Raising a console drawer's lid is easier if a spring bears part of its weight. One spring sits on the left hinge's axis. Distances are from that axis and from the hinge post's inner face.

- Torque: about 1.1 N m with the lid shut, near zero with it open by 105°.
- Shutting turns the lid arm anticlockwise, seen from outside the left side.
- Core: a sleeve, 10 mm in diameter and 29 mm long, inward from the post.
- Room: a cover 8.5 mm above the axis.
- Fixed end: a 3 mm hole in a wall whose near face is 33.8 mm behind the axis; hole 2.2 mm above the axis and 26.9 mm inward of the post's face.
- Moving end: a 2.5 mm hole in the lid arm, 5.5 to 8.5 mm outward of the post's face. With the lid open it lies 12.5 mm below the axis and 1.5 in front.
- The post is 4 mm thick, with a curved slot 5.8 mm wide at 11.6 mm mean radius.
- 2,000 a year.

Between the sleeve's radius of 5 and the cover at 8.5 there are 3.5 mm for wire and play. I coil 2.3 mm spring steel wire at a mean radius of 6.8, which leaves 0.55 mm under the cover while the spring is slack.

With 10.34 turns the rate is 206,000 x 2.3⁴ / (64 x 13.6 x 10.34) = 641 N mm per radian, so 105° gives 1.17 N m. The bending stress is about 1,120 MPa with the curvature counted.

The coil is right-handed, so shutting the lid winds it tighter. It then loses about 0.4 mm of inside diameter, from 11.3, and doesn't grip the sleeve. It also gains 0.3 of a turn. The 2.45 mm pitch leaves 0.15 mm between turns, enough for that.

The radius of 6.8 keeps the loaded coil off the cover. With the lid shut, the arm pushes the moving end up with 1,170 / 12.6 = 93 N, while the wall holds the leg down with only 1,170 / 34 = 34 N, so the coil's outer end rises. At a mean radius of 7 it could rise 0.66 mm before the sleeve stopped it, but the cover would be only 0.54 mm away. At 6.8 it rises 0.46 mm at most and stops 0.27 mm short of the cover.

A straight 36 mm leg runs back through the wall's hole. The other end reaches out 10.6 mm, bends at a radius of 4.6 and runs 10 mm along the axis, through the post's slot into the arm. After coiling it is stress relieved and blackened.

CAD program (CadQuery, mm):

```python
"""Left lid spring. Wound about z, as it sits with the lid open; shutting the lid winds it tighter.

z = 0 is the leg's centreline, 26.9 mm inward of the post's face, and z points outward.
x points up, leaning 8 degrees back, and y points forward, so the leg drops towards the wall.
"""

import math

import cadquery as cq

COIL_R = 6.8  # under load the coil meets the sleeve before the cover
COIL_WIRE = 2.3
COIL_PITCH = 2.45
COIL_ANGLE = 3724
COIL_LEG = 36
COIL_REACH = 10.6
COIL_TIP = 10
COIL_BEND = 4.6
COIL_L = COIL_PITCH * COIL_ANGLE / 360
Z = cq.Vector(0, 0, 1)

coil = cq.Wire.makeHelix(COIL_PITCH, COIL_L, COIL_R).Edges()[0]
leg = cq.Edge.makeLine(cq.Vector(COIL_R, -COIL_LEG, 0), coil.startPoint())

# The far end runs straight out from the coil, then bends up to the tip
angle = math.radians(COIL_ANGLE)
out = cq.Vector(-math.sin(angle), math.cos(angle), 0)
corner = coil.endPoint() + out * COIL_REACH
bend_start = corner - out * COIL_BEND
bend_end = corner + Z * COIL_BEND
reach = cq.Edge.makeLine(coil.endPoint(), bend_start)
bend = cq.Edge.makeTangentArc(bend_start, out, bend_end)
tip = cq.Edge.makeLine(bend_end, corner + Z * COIL_TIP)

path = cq.Wire.assembleEdges([leg, coil, reach, bend, tip])

result = (
    cq.Workplane("ZX", origin=(COIL_R, -COIL_LEG, 0))
    .circle(COIL_WIRE / 2)
    .sweep(path, transition="transformed")
)
```
